Technicians release a hot-swap power supply by pushing a steel tongue sideways with the thumb. The tongue needs a comfortable cover.

- Tongue: 0.8 thick, 12 high, 19 long. On its left face a barb 3 wide and 10 long, centred 9 mm from the root, rises 0.7 toward the root.
- To the left, a mains connector 22 wide slides in parallel to the tongue. Its side is 1.8 mm from the tongue's middle plane. It must pass the cover, then block it.
- The thumb pushes from the right with up to 25 N, sometimes in gloves.
- It goes on by hand, without tools, and stays on.
- Colour: wine red, as on all release points. Flame rating V0.
- 500,000 a year, indoors, in exhaust air of up to 60 °C.

The connector decides the thickness. With 1.8 mm on its side of the tongue, a symmetrical pad is 3.6 thick, and its left face just touches the connector. A lead-in of 0.8 x 2 at the tip lets the connector push past.

It is moulded in PC-ABS V0, coloured through, so there is no paint to wear off.

- The pocket is 0.4 larger than the tongue in both directions, 19.3 deep and slightly tapered for its core. It leaves walls of 1.2 on both sides.
- A window of 10.2 x 3.6 in the left wall takes the barb, which springs out and holds the pad.
- The pad is 21 long and 17.4 high, which spreads the thumb's 25 N. Eleven ribs, 0.4 high, run along the right face for grip across the height.

The model, in CadQuery:

```python
"""Thumb pad. Origin: the middle of the pocket's mouth."""

import cadquery as cq

LEAF_T = 0.8
TONGUE_H, TONGUE_L = 12, 19
BARB = (3, 10)
BARB_Y = -18
PAD_Y, PAD_L, PAD_H, PAD_T, PAD_RIBS = -9, 21, 17.4, 3.6, 11
PAD_LEAD = (0.8, 2)


def pad_pocket():
    return (
        cq.Workplane("XZ")
        .rect(LEAF_T + 0.4, TONGUE_H + 0.4)
        .extrude(TONGUE_L + 0.3, taper=0.55)
    )


profile = (
    cq.Sketch()
    .push([(-PAD_L / 2, 0)])
    .rect(PAD_L, PAD_H)
    .reset()
    .vertices("<X")
    .fillet(1)
)
pad = cq.Workplane("YZ").placeSketch(profile).extrude(PAD_T / 2, both=True, taper=1)

lead = (
    cq.Workplane("XY")
    .moveTo(-PAD_T / 2, -PAD_L)
    .line(PAD_LEAD[0], 0)
    .line(-PAD_LEAD[0], PAD_LEAD[1])
    .close()
    .extrude(PAD_H / 2, both=True)
)
pad = pad.cut(lead)

ribs = (  # grip ribs
    cq.Workplane("YZ", origin=(PAD_T / 2, -PAD_L / 2, 0))
    .rarray(1, (PAD_H - 2) / (PAD_RIBS - 1), 1, PAD_RIBS)
    .rect(PAD_L - 2, 0.9)
    .extrude(0.4, taper=20)
)
pad = pad.union(ribs).cut(pad_pocket())

window = (  # window for the barb
    cq.Workplane("XY")
    .box(PAD_T, BARB[1] + 0.2, BARB[0] + 0.6)
    .translate((-PAD_T / 2, BARB_Y - PAD_Y, 0))
)
pad = pad.cut(window)

result = pad
```
